This shell is the head of a metre-high reception robot, 100 a year, for rooms that swing from dry to damp; a push on the head puts 24 N m into its neck. From the middle of the screen, with y up the face and z into the head, it frames a 340 × 240 mm display glass with 5 mm corners, a camera at y 160, four microphones at y −162 spaced 38.5 mm, a depth camera's two 9 mm barrels 14 mm apart in the underside at z 32, flush 96 mm ear discs at y −1, z 125, and a rear cap with M5 screws at (±60, 125) and (±45, −103), behind which boards are serviced. The neck, an oval of about 218 × 196 mm, centres on y −178.5, z 146.5 with its axis 22.5° off the face, and takes a 70 mm spigot, four M6 screws on 120 mm, a 6 mm dowel 55 mm ahead and two 12 mm tool passages 56 mm aside.

A seamless head at 100 a year can't pay for a large injection mould, so it is rotationally moulded, shut, in PA6 with a 4 mm wall. Paint and adhesive hold on nylon. The openings are routed and drilled after moulding.

Nylon grows or shrinks by up to 0.8% with damp. At the corner of the window, 211 mm from the middle, that is 1.7 mm, so the window stands 1.9 mm off the glass all round.

The ear and neck holes allow for this too. Ear holes of 96.4 mm would close by 0.77 mm with only 0.4 mm of play, and a dry shell would pinch the discs; routed at 97 mm, they close by 0.78 mm and have 1 mm. About the neck's axis the dowel hole moves 0.44 mm. A round hole of 6.3 mm has 0.15 mm of play, so it is a slot of 6.3 × 7.2 mm that points at the axis and gives 0.6 mm. The M6 holes move 0.48 mm; at 6.6 mm they would have 0.3 mm of play, and at 7.2 mm they have 0.6 mm. The body's neck, clamped under this one, is of the same nylon, and its designer is asked for the same slot and M6 holes.

The face's edge is rounded at 18 mm, which also lets the powder flow. The back is moulded flat at z 245, to seat the cap, and opened by 250 × 180 mm, enough for hands and boards; the cap's four screws lie outside that opening in 7 mm holes for rivet nuts. The cap is of ABS, which hardly swells. Up to 129 mm from the middle of the four, the rivet nuts move 1.03 mm, and the screws have 0.25 mm of play in the cap's 5.5 mm holes. The cap's designer is asked to make these holes slots of 5.5 × 7.5 mm that point at that middle. The model below lacks the cap, and so these slots too.

Camera and microphone holes are 7 and 6 mm, countersunk outward so that the wall doesn't narrow view or sound. The neck's 70.6 mm bore clears the spigot.

The part in FreeCAD (millimetres):

```python
"""Head shell. The origin lies in the middle of the screen, on the face; z points into the head."""

import math
import FreeCAD as App
import Part
from FreeCAD import Vector

SIDES = (1, -1)  # either side of the middle
CLEAR_M6 = 7.2  # wide, as the nylon moves these holes by up to 0.48
RIVET_HOLE = 7
WALL = 4
CORNER_R = 2.5  # where the powder gathers inside a sharp edge
NECK_Z = 644
BELLY = [  # height, half width, half depth, fullness
    (0, 222, 203, 2.7), (40, 223, 203, 2.7), (75, 224, 203, 2.7), (100, 221, 200, 2.65), (122, 221, 198, 2.5),
    (150, 231, 208, 2.25), (190, 246, 222, 2.05), (240, 254, 229, 2), (290, 252, 227, 2), (340, 240, 216, 2),
    (400, 214, 193, 2), (460, 186, 168, 2), (520, 159, 143, 2), (580, 134, 121, 2), (640, 110, 99, 2), (700, 88, 79, 2)]
HEAD = [  # depth behind the face, half width, below and above the screen's middle, fullness
    (-10, 213, 192, 198, 3.05), (20, 217, 201, 209, 3), (60, 222, 204, 220, 2.85), (100, 224, 197, 225, 2.7),
    (140, 221, 182, 221, 2.5), (180, 211, 164, 207, 2.35), (215, 190, 147, 185, 2.2), (245, 160, 130, 157, 2.1),
    (270, 123, 111, 123, 2), (286, 88, 88, 88, 2), (297, 54, 54, 54, 2)]
FACE_Y, FACE_Z, FACE_LEAN, FACE_EDGE_R = -67, 865, 22.5, 18
NECK_BLEND, HEAD_DEPTH = 6, 245
GLASS_W = 340
GLASS_H = 240
GLASS_R = 5
GLASS_PLAY = 1.9
CAMERA_V, CAMERA_HOLE, CAMERA_SINK = 160, 7, 12
MIC_V, MIC_PITCH, MICS, MIC_HOLE, MIC_SINK = -162, 38.5, 4, 6, 11
CHIN_AT = 32
DEPTH_PITCH = 14
DEPTH_HOLE = 9.5
EAR_Y, EAR_Z, EAR_D, EAR_PLAY = 48, 816, 96, 0.5  # the play keeps the holes off the discs as the nylon dries
CAP_SCREWS = [(s * u, v) for u, v in ((60, 125), (45, -103)) for s in SIDES]
SERVICE, SERVICE_V = (250, 180, 50), 5  # the opening under the cap
RING_SPIGOTS = ((58, 30), (70, 10))
NECK_HOLE = RING_SPIGOTS[1][0] + 0.6
NECK_PCD = 120
DOWEL_SLOT = (7.2, 6.3)  # length and width; it points at the neck's axis, as the nylon moves it by up to 0.44
DOWEL_AT = (0, -55)
COLLAR_SCREWS = [(s * 56, 0) for s in SIDES]
COLLAR_ACCESS = 12


def frame(origin, x_dir, z_dir):
    return App.Placement(origin, App.Rotation(x_dir, z_dir.cross(x_dir), z_dir, "ZXY"))


LEAN = math.radians(FACE_LEAN)
FACE = frame(Vector(0, FACE_Y, FACE_Z), Vector(-1, 0, 0), Vector(0, math.cos(LEAN), -math.sin(LEAN)))
IN_FACE = FACE.inverse()
EAR = frame(Vector(0, EAR_Y, EAR_Z), Vector(0, 1, 0), Vector(1, 0, 0))
WORLD = App.Placement()


def oval(plane, at, half_width, below, above, fullness, count=24):
    """A closed section: fullness 2 is an ellipse, 3 a rounded square."""
    points = []
    for k in range(count):
        s, c = math.sin(2 * math.pi * k / count), math.cos(2 * math.pi * k / count)
        r = (abs(s) ** fullness + abs(c) ** fullness) ** (-1 / fullness)
        points.append(plane.multVec(Vector(-half_width * r * s, (above - below) / 2 + (above + below) / 2 * r * c, at)))
    curve = Part.BSplineCurve()
    curve.interpolate(Points=points, PeriodicFlag=True, Parameters=[float(k) for k in range(count + 1)])
    return Part.Wire([curve.toShape()])


def skin(plane, rows, wall=0):
    """A smooth solid through rows of sections along the plane's normal; with a wall, the room inside it."""
    sections = []
    for k, (at, *sizes, fullness) in enumerate(rows):
        before, after = rows[max(k - 1, 0)], rows[min(k + 1, len(rows) - 1)]
        slopes = [(b - a) / (after[0] - before[0]) for a, b in zip(before[1:], after[1:])]
        corner = (sizes[0] * 2 ** (0.5 - 1 / fullness) - wall) / (sizes[0] - wall)
        sections.append(oval(plane, at, *(size - wall * math.hypot(1, slope) for size, slope in zip(sizes, slopes)), 1 / (0.5 - math.log2(corner))))
    return Part.makeLoft(sections, True, False, False, 8)


def belly(wall=0):
    return skin(WORLD, [(z, x, y, y, n) for z, x, y, n in BELLY], wall)


def skull(wall=0):
    return skin(FACE, HEAD, wall)


def polar(diameter, count=4, start=45):
    return [(diameter / 2 * math.cos(math.radians(start + 360 / count * k)), diameter / 2 * math.sin(math.radians(start + 360 / count * k))) for k in range(count)]


def chin_plane():
    """The plane that touches the head's underside, ahead of the neck; z points out, 30 degrees ahead of straight down."""
    form = skull()
    line = Part.makeLine(FACE.multVec(Vector(0, 0, CHIN_AT)), FACE.multVec(Vector(0, -300, CHIN_AT))).common(form)
    point = min((v.Point for v in line.Vertexes), key=lambda p: p.z)
    side = min(form.Faces, key=lambda f: f.distToShape(Part.Vertex(point))[0])
    normal = side.normalAt(*side.Surface.parameter(point))
    return frame(point, Vector(1, 0, 0), Vector(0, normal.y, normal.z).normalize())


def mic_places():
    return [((k - (MICS - 1) / 2) * MIC_PITCH, MIC_V) for k in range(MICS)]


def neck_holes():
    return [(place, CLEAR_M6) for place in polar(NECK_PCD)] + [(place, COLLAR_ACCESS) for place in COLLAR_SCREWS]


def slab(plane, low, high):
    """All the space between two heights over the plane."""
    return Part.makeBox(2000, 2000, high - low, Vector(-1000, -1000, low)).transformed(plane.toMatrix())


def flat_faces(shape):
    return [f for f in shape.Faces if isinstance(f.Surface, Part.Plane)]


def head_form(wall=0):
    """The head as it leaves the mould; with a wall, the room inside it."""
    head = skull(wall).common(slab(FACE, wall, HEAD_DEPTH - wall))
    front = min(flat_faces(head), key=lambda f: f.CenterOfMass.y)
    head = head.makeFillet(FACE_EDGE_R - wall, front.Edges)
    head = head.fuse(belly(wall).common(slab(WORLD, NECK_Z - 40, NECK_Z + 500)))
    # the line where the neck meets the head's underside
    seam = [e for e in head.Edges if e.BoundBox.ZMin > NECK_Z - 20 and e.BoundBox.ZMax < NECK_Z + 40]
    head = head.makeFillet(NECK_BLEND + wall, seam)
    head = head.common(slab(WORLD, NECK_Z + wall, NECK_Z + 1000))
    if wall:
        bottom = min(flat_faces(head), key=lambda f: f.CenterOfMass.z)
        head = head.makeFillet(CORNER_R / 2, bottom.Edges)
    return head


def rounded_rectangle(width, height, radius, v=0):
    x, y = width / 2 - radius, height / 2 - radius
    arcs = [Part.makeCircle(radius, Vector(cx, v + cy, 0), Vector(0, 0, 1), 90 * k, 90 * k + 90)
            for k, (cx, cy) in enumerate(((x, y), (-x, y), (-x, -y), (x, -y)))]
    edges = []
    for k, arc in enumerate(arcs):
        edges += [arc, Part.makeLine(arc.Vertexes[-1].Point, arcs[(k + 1) % 4].Vertexes[0].Point)]
    return Part.Face(Part.Wire(edges))


def screen_outline(inset=0):
    return rounded_rectangle(GLASS_W - 2 * inset, GLASS_H - 2 * inset, GLASS_R - inset)


def service_opening():
    return rounded_rectangle(*SERVICE, SERVICE_V)


def dowel_slot():
    (u, v), (length, width) = DOWEL_AT, DOWEL_SLOT
    r, d = width / 2, (length - width) / 2
    a, b = Vector(u + r, v + d, 0), Vector(u - r, v + d, 0)
    c, e = Vector(u - r, v - d, 0), Vector(u + r, v - d, 0)
    return Part.Face(Part.Wire([
        Part.Arc(a, Vector(u, v + d + r, 0), b).toShape(),
        Part.makeLine(b, c),
        Part.Arc(c, Vector(u, v - d - r, 0), e).toShape(),
        Part.makeLine(e, a)]))


def through(face, z=0):
    """The outline cut through the wall at height z."""
    return face.translated(Vector(0, 0, z - WALL - 1)).extrude(Vector(0, 0, 2 * WALL + 2))


def drill(diameter, u=0, v=0, z=0, length=2 * WALL + 2):
    """A round hole, centred on its place."""
    return Part.makeCylinder(diameter / 2, length, Vector(u, v, z - length / 2))


shell = head_form().transformed(IN_FACE.toMatrix())
shell = shell.cut(head_form(WALL).transformed(IN_FACE.toMatrix()))

shell = shell.cut(through(screen_outline(-GLASS_PLAY)))
for places, hole, sink in (([(0, CAMERA_V)], CAMERA_HOLE, CAMERA_SINK), (mic_places(), MIC_HOLE, MIC_SINK)):
    for u, v in places:
        shell = shell.cut(Part.makeCylinder(hole / 2, WALL + 1, Vector(u, v, 0)))
        shell = shell.cut(Part.makeCone(sink / 2, hole / 2, (sink - hole) / 2, Vector(u, v, 0)))

chin = (IN_FACE * chin_plane()).toMatrix()
for s in SIDES:
    shell = shell.cut(drill(DEPTH_HOLE, s * DEPTH_PITCH / 2).transformed(chin))

shell = shell.cut(drill(EAR_D + 2 * EAR_PLAY, length=500).transformed((IN_FACE * EAR).toMatrix()))

shell = shell.cut(through(service_opening(), HEAD_DEPTH))
for u, v in CAP_SCREWS:
    shell = shell.cut(drill(RIVET_HOLE, u, v, HEAD_DEPTH))

neck = IN_FACE.toMatrix()
shell = shell.cut(drill(NECK_HOLE, z=NECK_Z).transformed(neck))
for (u, v), diameter in neck_holes():
    shell = shell.cut(drill(diameter, u, v, NECK_Z).transformed(neck))
shell = shell.cut(through(dowel_slot(), NECK_Z).transformed(neck))

result = shell
Part.show(result)
```
